A mixer's drum turns on a fixed spindle, which stands in a bent steel tube below it. This part joins the two. Heights are from the tube's underside.

- The tube is 45 mm in diameter with a 2.5 mm wall, pierced from top to underside with 35.1 mm holes.
- The spindle's stub is 24.8 mm in diameter and 55 mm long. An M12 screw in its end, with a washer 30 mm across, draws it down.
- The spindle's shoulder rests on shim rings of 25 × 35 mm, none to six of 1 mm. Without shims the shoulder lies 47.5 mm up.
- Moment from the loaded drum, lying level: 450 Nm.
- The height must come out right without measuring during assembly.
- Wet cement and rain. 20,000 a year.

The boss must pass a large moment into a thin tube and set the spindle's height. It is turned from S355 tube in one chucking and welded into the yoke tube, where it ties upper and lower wall together.

The barrel is 35 mm outside with a 25 mm bore. Its section modulus is 3,114 mm³, so 450 Nm gives about 145 MPa. A 40 mm collar lies under the tube and fixes the height, so the welder only pushes the boss home.

The length is 56 mm, 1 mm more than the stub. Even without shims the screw's washer therefore pulls on the boss and not on the stub's end, and the spindle is always clamped. A small chamfer leads the stub in.

The part in OpenSCAD (millimetres):

```openscad
/*
Spindle boss. Its collar lies under the yoke's tube and sets its height.

z = 0 is the boss's top, 47.5 mm above the tube's underside. YOKE_DROP, down to
the tube's middle, and BOSS_TOP are measured from the axis on which the drum tilts.
*/

$fn = 96;

YOKE_D = 45;
YOKE_DROP = 317;
BOSS_D = 35;
BOSS_COLLAR_D = 40;
BOSS_BORE = 25;
BOSS_TOP = -292;
BOSS_L = 56;
BOSS_CHAMFER = 0.5;

BOSS_SHOULDER = -YOKE_DROP - YOKE_D / 2 - BOSS_TOP;

eps = 0.01;

module spindle_boss() {
    difference() {
        union() {
            translate([0, 0, -BOSS_L])
                cylinder(d = BOSS_COLLAR_D, h = BOSS_L + BOSS_SHOULDER);
            translate([0, 0, BOSS_SHOULDER - eps])
                cylinder(d = BOSS_D, h = -BOSS_SHOULDER + eps);
        }
        translate([0, 0, -BOSS_L - eps])
            cylinder(d = BOSS_BORE, h = BOSS_L + 2 * eps);
        translate([0, 0, -BOSS_CHAMFER])
            cylinder(
                r1 = BOSS_BORE / 2,
                r2 = BOSS_BORE / 2 + BOSS_CHAMFER + eps,
                h = BOSS_CHAMFER + eps
            );
    }
}

spindle_boss();
```
